Four of these hold a small motor together and also carry a circuit board behind it. Take the face on which the head bears as zero.

- Below, the stud passes 3.2 mm holes and screws into an M3 thread that begins 33.5 mm down. Screws from the other side come up that thread to 37 mm, and must not be touched.
- The head bears in a round recess 6 mm across and 1 mm deep.
- Above, the board's underside rests 7.7 mm up. It is clamped by an M2.5 male standoff that reaches 4.4 mm below that underside.
- Tightening torque is 0.5 N m, or about 830 N of pull, at up to 100 °C.
- 40,000 a year.

One piece does two jobs, so the head becomes a pillar: a hexagon 7.7 mm tall, tapped at its end. At 5 mm across flats it measures 5.8 mm over the corners and just drops into the 6 mm recess.

At 40,000 a year it is headed from C10C wire. The shank stays at 2.68 mm, the blank size from which an M3 thread is rolled, so it needs no turning. On the thread's stress area of 5.03 mm² 830 N makes 165 MPa, which cold-worked wire bears easily.

The stud is 36.5 mm long under the head. That gives 3 mm of thread in the far part and stays 0.5 mm clear of the opposing screws. Eight millimetres are threaded, so the thread can't run out early. The M2.5 tapping is 5.2 mm deep for the standoff's 4.4 mm, in a 6 mm hole that leaves 1.7 mm of solid head above the seat.

CAD program (build123d, mm):

```python
"""Tie stud. A tie screw whose tall head carries the control board and is tapped for a standoff; it bears at z = 0."""

from build123d import *

BOLT_DEEP = 4.5
EDGE = 0.3  # lead-in chamfers
SHEET = 0.5
STATOR_SHEETS = 54
CAP_L = 7.5
TIE_D, TIE_THREAD = 3, 8
TIE_SEAT_DEEP = 1
STUD_SHANK, STUD_AF, STUD_TAP_DEEP, STUD_DRILL_DEEP = 2.68, 5, 5.2, 6
HOUSING_L = 16.5
BOARD_T = 1.6
BOARD_PROUD = 1.4  # the power board's top beyond the housing's rim
STACK_H = 8
COVER_SCREW_D = 2.5
STACK = STATOR_SHEETS * SHEET
STUD_Z = 2 * CAP_L + STACK - TIE_SEAT_DEEP  # levels behind the mounting face
TIE_L = STUD_Z - BOLT_DEEP
STATOR_END = CAP_L + STACK
MOTOR_END = STATOR_END + CAP_L
COVER_Z = MOTOR_END + HOUSING_L
POWER_TOP = COVER_Z + BOARD_PROUD
POWER_Z = POWER_TOP - BOARD_T
CONTROL_TOP = POWER_Z - STACK_H
CONTROL_Z = CONTROL_TOP - BOARD_T
STUD_HEAD = CONTROL_Z - STUD_Z
ON_BASE = (Align.CENTER, Align.CENTER, Align.MIN)
HANGING = (Align.CENTER, Align.CENTER, Align.MAX)

with BuildPart() as stud:
    with BuildSketch():
        RegularPolygon(STUD_AF / 2, 6, major_radius=False)
    extrude(amount=STUD_HEAD)
    Cylinder(STUD_SHANK / 2, TIE_L, align=HANGING)
    with Locations((0, 0, -TIE_L)):
        Cylinder(TIE_D / 2, TIE_THREAD, align=ON_BASE)
    chamfer(stud.edges().group_by(Axis.Z)[0], EDGE)
    with Locations((0, 0, STUD_HEAD)):
        Hole(COVER_SCREW_D / 2, STUD_TAP_DEEP)
        Hole((COVER_SCREW_D - 0.45) / 2, STUD_DRILL_DEEP)

result = stud.part
```
